- Job: strengthen a lift table's base rail just ahead of the cross beam that takes the lifting ram's thrust.
- Rail: S355 channel, 50 high, 30 wide, 4 mm thick, open inward. Its underside is the height datum; the beam's front face is the length datum.
- Cross beam: box section, 60 mm long along the rail and 30 mm deep, hung under the rail. Its open end stops 17 mm inside the rail's outer face and must be closed.
- A 6 mm plate starts at the beam's rear face, flush with the rail's underside; nothing may pass that face.
- Load on each rail: 11 kN of tension, with bending that stretches the underside: 1.2 kNm at the datum, falling to 0.68 kNm 270 mm ahead.
- Keep the rail below 160 MPa.
- Indoor use; 3,000 a year.

With its rounded bends, the bare rail has a section modulus of about 5,600 mm³ and an area of 387 mm². At the beam it would see 1,200,000 / 5,600 + 11,000 / 387, about 240 MPa, so it needs depth below it.

A 30 x 12 mm S355 flat bar, set on edge and welded under the rail, brings that to about 90 MPa. Its 30 mm height matches the beam, so its inner face also closes the beam's open end.

The bar is 321 mm long at mid-height. It runs from the beam's rear face to about 270 mm ahead of the beam. There the rail alone carries 0.68 kNm and the tension at about 150 MPa, inside the limit. The front end is mitred at 33°, with the long edge against the rail, so that the stiffness does not change all at once.

It is sawn from stock, with one square cut and one mitre, then MIG welded and powder coated with the base.

The model, in FreeCAD:

```python
"""Rail stiffener, stood on its square end.

z = 0 is the cross beam's rear face, 60 behind the brief's length datum, and z runs forward along the rail.
+x is up: the rail's underside, the brief's height datum, lies at x = 15.
"""

import math

import FreeCAD as App
import Part
from FreeCAD import Vector

REAR_BEAM = (60, 30, 4)
RAM_X = 725
STIFFENER = (30, 12)
STIFFENER_FROM = 434
STIFFENER_MITRE = 33
TRAY_FROM = RAM_X + REAR_BEAM[0] / 2

length = TRAY_FROM - STIFFENER_FROM
half_width = STIFFENER[0] / 2
rise = half_width * math.tan(math.radians(STIFFENER_MITRE))

# side profile with the mitred top, length measured on the centreline
y = -STIFFENER[1] / 2
profile = Part.makePolygon([
    Vector(-half_width, y, 0),
    Vector(half_width, y, 0),
    Vector(half_width, y, length + rise),
    Vector(-half_width, y, length - rise),
    Vector(-half_width, y, 0),
])
bar = Part.Face(profile).extrude(Vector(0, STIFFENER[1], 0))

result = bar
Part.show(result)
```
